The open front of a tubular boom, 31.75 mm outside, needs a streamlined end that keeps rain out, yet comes off by hand so that a motor controller can be drawn out. The bore is 29.35 mm and widens smoothly to 30.15 mm over the last 1.5 mm at the mouth; from the mouth inward, 20 mm are free before the motor's cables. Air at 30 m/s presses on it with about half a newton and the motor behind it shakes it; 80 are wanted a year.

No tool and no rain: one O-ring does both jobs. The end piece has a spigot with a groove for a 26 x 2 mm ring, which holds by friction and seals.

The groove's floor is 26 mm across, so in the 29.35 mm bore the 2 mm cord is pressed to 1.68 mm, 16%. Relaxed, the ring is 30.0 mm wide and enters the 30.15 mm mouth without being shaved. The groove is 2.5 mm wide, to give the rubber room, and centred 7 mm in, well past the widened mouth.

The spigot is 15 mm long and 0.1 mm clear a side, which keeps the cone straight. In front, a 44 mm ogive leaves the boom's surface without a step and ends in a 4 mm flat.

It is turned from ASA rod, spigot first: light, weatherproof, and with a smoother groove than a print would give.

CAD program (OpenSCAD, mm):

```openscad
// Boom cone.

$fn = 96;

BOND = 0.1;
BOOM_D = 31.75;
BOOM_WALL = 1.2;
BOOM_BORE = BOOM_D - 2 * BOOM_WALL;
CONE_L = 44;
SPIGOT_L = 15;
RING_BORE = 26;
RING_AT = 7;
RING_GROOVE = 2.5;

CONE_R = (pow(CONE_L, 2) + pow(BOOM_D / 2 - 2, 2)) / (BOOM_D - 4);  // a tangent ogive, cut off where it is 4 across
CONE_A = asin(CONE_L / CONE_R);
CONE_STEPS = 24;

module profile() {
    polygon(concat(
        [
            [0, CONE_L],
            [0, -SPIGOT_L],
            [BOOM_BORE / 2 - 0.6, -SPIGOT_L],
            [BOOM_BORE / 2 - BOND, 0.5 - SPIGOT_L],
            [BOOM_BORE / 2 - BOND, 0],
            [BOOM_D / 2, 0]
        ],
        [
            for (i = [1 : CONE_STEPS - 1])
                let (a = CONE_A * i / CONE_STEPS)
                [BOOM_D / 2 - CONE_R * (1 - cos(a)), CONE_R * sin(a)]
        ],
        [[2, CONE_L]]
    ));
}

rotate_extrude()
    difference() {
        profile();
        translate([RING_BORE / 2, -RING_AT - RING_GROOVE / 2])
            square([BOOM_D - RING_BORE / 2, RING_GROOVE]);
    }
```
